Air in a server blade takes the easy way over the memory and misses the processor's cooler beside it. We want a removable piece over each of the two rear banks of six slots that closes most of that path, but still lets some air reach the modules near the board.

Datum: the board's surface, midway between two 3.2 mm holes that lie 9.8 mm either side. The cover's inside is 39.2 mm above. The nearest wall is 28.6 mm to one side, the cooler 30.5 mm to the other. The slots' end latches are 20 mm high: the bank's front ones start 6.7 mm behind the datum, its rear ones end 154 mm behind. Another bank's latches end 9.4 mm in front. The six slots stand 9.8 mm apart, centred on the datum, and take DDR3 modules, which reach 32.4 mm above the board. A card carrier begins 152.9 mm behind.

It must lift out by hand when modules are changed, and be flame-retardant. 40,000 a year; air to 50 °C.

The piece is a shallow hood, moulded in PC-ABS V0 with 0.5° of draft so that it leaves a simple two-part mould. Its front and rear walls are 1.7 mm thick, its side walls and its top 1.3 mm.

The hood is 56.6 mm wide and 148 mm long. Its top lies 38.8 mm above the board, so the cover keeps it down with 0.4 mm of play. The side walls are 18.8 mm deep and end at the height of the latches, on which the rear end rests.

The front wall does the blocking. It stands in the gap between the two banks' latches, and its middle 38 mm reaches down to 8 mm above the board. The air for the modules passes below it.

Two legs beside the front wall stand on the board. Their tapered pegs, 2.8 mm across at the board, drop into the 3.2 mm holes, so no fastener is needed. The top is cut away in places, and its inside clears the modules by 5 mm.

The side walls are thinner than the others to keep them off the outermost modules. A DDR3 module can be 4 mm thick, so its chips reach 24.5 + 2 = 26.5 mm from the middle. The inside of a 1.7 mm wall would be at 26.6 mm, and the 0.1 mm left is less than the pegs' play of 0.2 mm to either side. With 1.3 mm the inside is at 27 mm, which leaves 0.5 mm. The draft thins these walls to 1 mm at their lower edge.

That is not enough by itself. The pegs stand only 19.6 mm apart, so their play alone would let the rear end, 150 mm behind them, swing 0.4 / 19.6 × 150 = 3 mm to either side. The short walls at the two rear corners therefore each end in a tongue, which reaches 5 mm down between the two outermost latches on its side. These are 7.8 mm wide, so the gap between them is 2 mm. The tongue is 1.4 mm wide where it enters, and the rear end keeps 0.3 mm of play to either side, less than the 0.5 mm.

The part in OpenSCAD (millimetres):

```openscad
// Air baffle. z runs from its top face toward the board, y from its front wall.

$fn = 96;

BOARD_Z = 40;
BAFFLE_HALF = 28.3;
BAFFLE_Z = 1.2;
BAFFLE_PEGS = [-9.8, 9.8];
BAFFLE_TONGUE = 19.6;  // from the middle to the gap between the two outermost latches
LATCH_H = 20;

w = BAFFLE_HALF;
wall = 1.7;
thin = 1.3;  // the side walls are thin, to clear the modules
end = 148;
deep = BOARD_Z - BAFFLE_Z;
side = BOARD_Z - LATCH_H - BAFFLE_Z;
plate = 1.3;
eps = 0.01;

function rect(xs, ys) = [[xs[0], ys[0]], [xs[1], ys[0]], [xs[1], ys[1]], [xs[0], ys[1]]];

// Convex outline with drafted sides; a negative taper widens it and rounds its corners.
module prism(corners, amount, taper = 0.5) {
    hull() {
        linear_extrude(eps) polygon(corners);
        translate([0, 0, amount - eps])
            linear_extrude(eps)
                offset(r = -amount * tan(taper)) polygon(corners);
    }
}

module walls() {
    difference() {
        prism([[-w, end], [-w, 3], [3 - w, 0], [w - 3, 0], [w, 3], [w, end]], side);
        translate([0, 0, -eps]) {
            prism([[w - thin, end - wall], [w - thin, 4.1], [w - 3.7, wall],
                   [3.7 - w, wall], [thin - w, 4.1], [thin - w, end - wall]],
                  side + 2 * eps, taper = -0.5);
            // the rear end is open between the tongues
            prism(rect([-BAFFLE_TONGUE, BAFFLE_TONGUE], [end - wall - 1, end + 1]),
                  side + 2 * eps, taper = -0.5);
        }
    }
}

module top_plate() {
    prism(rect([-19.4, 19.4], [0, 119.5]), plate);
    prism(rect([-19.4, w], [44, 119.5]), plate);
    prism(rect([-w, 19.4], [82, 119.5]), plate);
    for (s = [-1, 1])
        linear_extrude(plate)
            polygon(rect([s * (w - 8), s * (w - 0.5)], [end - 8, end - 0.5]));
}

module baffle() {
    walls();
    top_plate();
    prism(rect([-19, 19], [0, wall]), deep - 8);  // the front wall's skirt

    // tongues between the latches keep the rear end from swinging; the draft leaves them 1.4 wide there
    for (x = [-BAFFLE_TONGUE, BAFFLE_TONGUE])
        prism(rect([x - wall / 2, x + wall / 2], [end - wall, end]), side + 5);

    // legs with pegs
    for (x = BAFFLE_PEGS) {
        prism(rect([x - 1.1, x + 1.1], [-4, wall]), deep);
        translate([x, -2.4, 0]) cylinder(h = deep + 1.9, r1 = 1.8, r2 = 1.4);
    }
}

baffle();
```
